The inner wing of our survey drone is a foam shell, open below. Please design what closes it. The piece must lie flush with the flat underside, because a joint plate slides under it at the outer end, and it should fit both wings.

Datum: aircraft centre line and leading edge; x outward, y forward, in mm. The hollow runs from y −246 to −25 and out to x 344. A plastic root rib covers everything up to x 119, but behind y −205 only up to x 114, which leaves a slot open there. Cross ribs, 3.6 mm thick, stand at x 121, 203.5 and 270. A controller pocket and the motor nacelle need x 140 to 308 free ahead of y −53; a screwed cover closes that pocket and reaches back to y −58. The wing's own parts end at x 350 and y −288, and 3 mm of depth is free for this piece.

Air load at 4 g is about 450 Pa. Water that gets in after a landing on wet grass must get out of each bay. 2,000 a year.

The underside is flat, so this can be a flat sheet: 3 mm foam, cut on a steel-rule die. It needs no mould of its own, and turned over it fits the other wing.

It reaches from x 119, at the rib's edge, to 349, and back to y −250. That gives a glue lap of 4 mm behind the hollow and 5 mm at its outer end. A notch from x 138 to 310 stops at y −54. It keeps the nacelle and the pocket free, and the controller's cover still overlaps the skin by 4 mm.

The widest gap between ribs is about 79 mm. A strip across it at 450 Pa sees 0.00045 × 79² / 8 × 6 / 3² = 0.23 MPa, which dense bead foam should take; a sample will be loaded to confirm it.

Three 4 mm holes at y −243 drain the three bays over the skin, one each. The narrow bay at the root, inboard of x 121, drains through the slot beside the root rib. Corners have a radius of 2 mm.

The model, in FreeCAD:

```python
"""Inner skin, drawn in place in the right wing: z is up from the floor, and the wing's underside lies at z = 132."""

import FreeCAD as App
import Part
from FreeCAD import Vector

SHEET = 3
WING_Z = 132
ROOT_X = 98
WING_RIB_W = 21
SKIN_Y = (-250, -21)
INNER_SKIN = [(ROOT_X + WING_RIB_W, SKIN_Y[0]), (349, SKIN_Y[0]), (349, -17), (310, -17), (310, -54), (138, -54), (138, SKIN_Y[1]), (ROOT_X + WING_RIB_W, SKIN_Y[1])]
DRAIN_D, DRAINS = 4, [(162, -243), (237, -243), (307, -243)]


def bore(shape, places, d, amount):
    return shape.cut([Part.makeCylinder(d / 2, amount, Vector(x, y, WING_Z)) for x, y in places])


def lower_skin(floor, outline):
    points = [Vector(x, y, floor) for x, y in outline]
    sheet = Part.Face(Part.makePolygon(points + points[:1])).extrude(Vector(0, 0, SHEET))
    corners = [e for e in sheet.Edges if e.BoundBox.ZLength > SHEET / 2]
    return sheet.makeFillet(2, corners)


skin = lower_skin(WING_Z, INNER_SKIN)
skin = bore(skin, DRAINS, DRAIN_D, SHEET)

result = skin
Part.show(result)
```
